- Ties a moving carriage to its toothed belt. Two in each machine, 800 a year.
- Datum: the carriage sheet's face, at the middle of four M3 screws on 20 × 20 mm that pass through the part.
- On one axis a guide block, 27 mm wide, sits over the same screws with its face 5 mm from the sheet. The surface that carries its rail is 18 mm from the sheet.
- The belt is 6 mm wide and runs parallel to the block. Its smooth back lies 20.26 mm from the middle, its centre line 8.5 mm from the sheet.
- A separate toothed plate, 30 mm long, presses both belt ends on to the part with four M3 × 8 screws on 22 × 9.6 mm, 22 along the belt. About 4.4 mm of each screw reaches in.
- Pull along the belt: 70 N.

The belt runs beside the guide block, so the part is an L: a 5 mm base between sheet and block, and a post that rises next to the block to carry the belt.

The post's outer face is at 20.26 mm, where the belt's back runs, so clamping does not pull the belt out of line. It is 6 mm thick, which takes the 4.4 mm of thread and leaves 0.76 mm to the block's side. Its 17 mm height stays 1 mm under the rail's surface. The length of 30 mm matches the toothed plate.

Base faces and belt face must be true to each other, as the base is packed under a precision guide. I mill the part from 6061-T6 and face its underside. The M3 threads are cut straight into the post. An extruded L would need a die, and the faces would still want milling.

The model, in build123d:

```python
"""Belt anchor."""

from math import hypot
from build123d import *

CLEAR = {3: 3.4, 4: 4.5, 5: 5.5}  # ISO 273, medium
PULLEY_D = 12.22
BELT_T = 0.63
BLOCK_W = 27
BLOCK_HOLES = 20


def grid(wide, deep, x=0, y=0):
    """The four corners of a hole pattern."""
    return [(x + i * wide / 2, y + j * deep / 2) for i in (-1, 1) for j in (-1, 1)]


ANCHOR_L, ANCHOR_BASE, ANCHOR_H, ANCHOR_POST, BELT_UP, BELT_OFF = 30, 5, 17, 6, 8.5, 27
ANCHOR_FACE = BELT_OFF - PULLEY_D / 2 - BELT_T
CLAMP_HOLES = (22, 9.6)


def front(y):
    """Sketch plane (x, z) that faces the viewer."""
    return Plane.XZ.offset(-y)


def side(x):
    """Sketch plane (y, z) that faces right."""
    return Plane.YZ.offset(x)


def outline(*corners):
    """A polygon of corners (u, v) or (u, v, radius)."""
    with BuildSketch() as shape:
        Polygon(*[c[:2] for c in corners], align=None)
        for u, v, radius in (c for c in corners if len(c) > 2):
            fillet(min(shape.vertices(), key=lambda p: hypot(p.X - u, p.Y - v)), radius)
    return shape.sketch


def circles(d, places=((0, 0),)):
    with BuildSketch() as shape:
        with Locations(*places):
            Circle(d / 2)
    return shape.sketch


back = ANCHOR_FACE - ANCHOR_POST
with BuildPart() as anchor:
    extrude(side(0) * outline((-BLOCK_W / 2, 0), (ANCHOR_FACE, 0), (ANCHOR_FACE, ANCHOR_H), (back, ANCHOR_H), (back, ANCHOR_BASE), (-BLOCK_W / 2, ANCHOR_BASE)), ANCHOR_L / 2, both=True)
    extrude(circles(CLEAR[3], grid(BLOCK_HOLES, BLOCK_HOLES)), ANCHOR_BASE, mode=Mode.SUBTRACT)
    extrude(front(ANCHOR_FACE) * circles(3, grid(*CLAMP_HOLES, 0, BELT_UP)), ANCHOR_POST, mode=Mode.SUBTRACT)

result = anchor.part
```
